In a camera mast, a small servo motor hangs under a vertical lifting screw and drives it through a coupling; 60 mounts a year are needed to hold it. The screw's axis is 60 mm from the flat face of an aluminium column 100 mm wide, which offers two 6.6 mm holes, 40 mm apart and level with each other, reached from the column's far side. The motor has a 40 mm square flange, a pilot 30 mm across and 2.5 mm long, and four M4 threads on a 46 mm circle. It weighs 0.65 kg and gives up to 0.85 N m. The coupling begins 14 mm above the motor's flange. Motor and screw must end up in line, although column and screw supports have their own tolerances.

The coupling leaves 14 mm above the flange, so the mount is a 12 mm plate that stands straight out from the column. It is 70 mm wide and reaches 28 mm past the axis, which covers the motor's flange.

Alignment decides the rest. The motor centres itself in a bore of 30.04 mm, with a small lead-in at its mouth. On the column side there are two M6 threads in the plate's edge and no dowel. In the 6.6 mm holes the screws let the mount shift 0.3 mm sideways, so the fitter joins the coupling first, lets it pull the motor into line and then tightens.

The bore must run parallel to that edge's face and 60 mm from it, so I mill it from 6061 plate instead of bending a bracket. Four 4.5 mm holes take the motor's screws from above. At 0.65 kg and 0.85 N m the plate is hardly loaded.

The part in OpenSCAD (millimetres):

```openscad
// Lift motor mount, drawn upside down: the motor seats on z = 0, which faces down in the mast. It floats on its screws until the coupling has lined it up.

$fn = 96;

eps = 0.01;

THREAD_D = 6;
PITCH = 1;  // M6
TAP_DRILL = 5;  // M6
CLEAR = 4.5;  // M4
LEAD_IN = 0.5;
SCREW_Y = 60;
SUPPORT_W = 70;
SUPPORT_NOSE = 28;
SUPPORT_R = 12;
SUPPORT_SCREW_X = 20;
SUPPORT_THREAD = 14;
SUPPORT_T = 12;
SLIP = 0.04;  // a bored seat over a bought pilot
LIFT_MOTOR_PILOT = 30;
LIFT_MOTOR_PCD = 46;

// Places its children on a pitch circle.
module ring(d, count = 4, start = 45) {
    for (k = [0 : count - 1])
        rotate([0, 0, start + 360 * k / count])
            translate([d / 2, 0, 0])
                children();
}

// A hole down from z = 0.
module hole(d, depth) {
    translate([0, 0, -depth])
        cylinder(d = d, h = depth + eps);
}

// A tapped hole, drilled three pitches deeper than its thread.
module blind_thread(d, depth) {
    hole(d, depth);
    hole(TAP_DRILL, depth + 3 * PITCH);
}

// The chamfer at the mouth of a bore at the origin.
module lead_in(d) {
    translate([0, 0, -LEAD_IN])
        cylinder(r1 = d / 2, r2 = d / 2 + LEAD_IN + eps, h = LEAD_IN + eps);
}

module support_profile() {
    hull() {
        translate([-SUPPORT_W / 2, -SCREW_Y])
            square([SUPPORT_W, SCREW_Y]);
        for (s = [1, -1])
            translate([s * (SUPPORT_W / 2 - SUPPORT_R), SUPPORT_NOSE - SUPPORT_R])
                circle(r = SUPPORT_R);
    }
}

// A block that stands off the column, which lies at -y; the origin is on the screw's axis, in the face that it is bored from.
module support(t) {
    difference() {
        translate([0, 0, -t])
            linear_extrude(height = t)
                support_profile();
        for (s = [1, -1])
            translate([s * SUPPORT_SCREW_X, -SCREW_Y, -t / 2])
                rotate([90, 0, 0])
                    blind_thread(THREAD_D, SUPPORT_THREAD);
    }
}

difference() {
    support(SUPPORT_T);
    hole(LIFT_MOTOR_PILOT + SLIP, SUPPORT_T + eps);
    lead_in(LIFT_MOTOR_PILOT + SLIP);
    ring(LIFT_MOTOR_PCD)
        hole(CLEAR, SUPPORT_T + eps);
}
```
